At each end of the battery's series chain, three cells in parallel must be joined and their whole current led to the protection board. Fuses limit it to 15 A; the average is 6 A.

Take y along the row, from the middle cell. The cells' ends lie in one plane at y = -19.8, 0 and 19.8 mm. The board's edge lies in the same plane, from y = -31 to -36. The case leaves 0.8 mm above the cells, and the next conductor starts 14.8 mm to one side of the row.

The joints to the nickel-plated steel cells must be made without heating the cells through, and the board's joint is soldered. Two go into each pack, 40,000 a year.

A plain straight strap does the whole job: 10 mm wide, 60.3 long and 0.3 thick. It covers the three cells and runs on over the board's edge by 4.5 mm, for the solder. It takes less than half of the 0.8 mm under the case and stays 9.8 mm from the next conductor.

Nickel silver is a poor conductor beside copper, and that is useful here: a spot weld heats the strap quickly and leaves the cell cool. It also takes solder. The price is some loss. With the current gathering from cell to cell, the strap acts like 24 mm at full load: 0.29 x 0.024 / 3 = 2.3 milliohms. That is 0.5 W at 15 A and under 0.1 W at 6 A.

It is blanked from strip in one stroke. Corners of 1 and 2 mm radius leave no sharp points against the case.

CAD program (build123d, mm):

```python
"""End strap."""

import math
from build123d import *

CELL_PITCH = 19.8
CELL_L = 65
HOLDER = (121.5, 62, 12)
PACK_BOARD = (112, CELL_L, 5)
STRAP_T = 0.3


def both(half):
    """A symmetric outline from its half."""
    return half + [(-x, *rest) for x, *rest in half[::-1]]


def bends(points):
    """Each corner of an outline that runs anticlockwise: its place, radius, the way in and the way out."""
    spots = [Vector(p[0], p[1]) for p in points]
    return [(p, (*points[k], 0)[2], (p - spots[k - 1]).normalized(), (spots[(k + 1) % len(spots)] - p).normalized()) for k, p in enumerate(spots)]


def outline(points):
    """A face from corners (x, y, radius)."""
    ends = []
    for p, r, a, b in bends(points):
        half = math.radians(a.get_angle(b)) / 2
        ends.append((p - a * (r * math.tan(half)), p + (b - a).normalized() * (r / math.cos(half) - r), p + b * (r * math.tan(half))) if r else (p,))
    edges = []
    for here, following in zip(ends, ends[1:] + ends[:1]):
        edges += [Edge.make_three_point_arc(*here)] if len(here) > 1 else []
        edges.append(Edge.make_line(here[-1], following[0]))
    return Face(Wire(edges))


def strap_outline(columns):
    """With a tab that is soldered to the protection board's edge: an end strap's carries the current, the others' sense the cells."""
    x, y, tab = (columns - 1) * CELL_PITCH / 2 + 5, CELL_PITCH + 5, HOLDER[1] / 2 + PACK_BOARD[2] - 0.5
    return both([(x, -tab, 1), (x, y, 2)] if columns == 1 else [(2.5, -tab, 1), (2.5, -y, 1), (x, -y, 2), (x, y, 2)])


with BuildPart() as strap:
    with BuildSketch():
        add(outline(strap_outline(1)))
    extrude(amount=STRAP_T)

result = strap.part
```
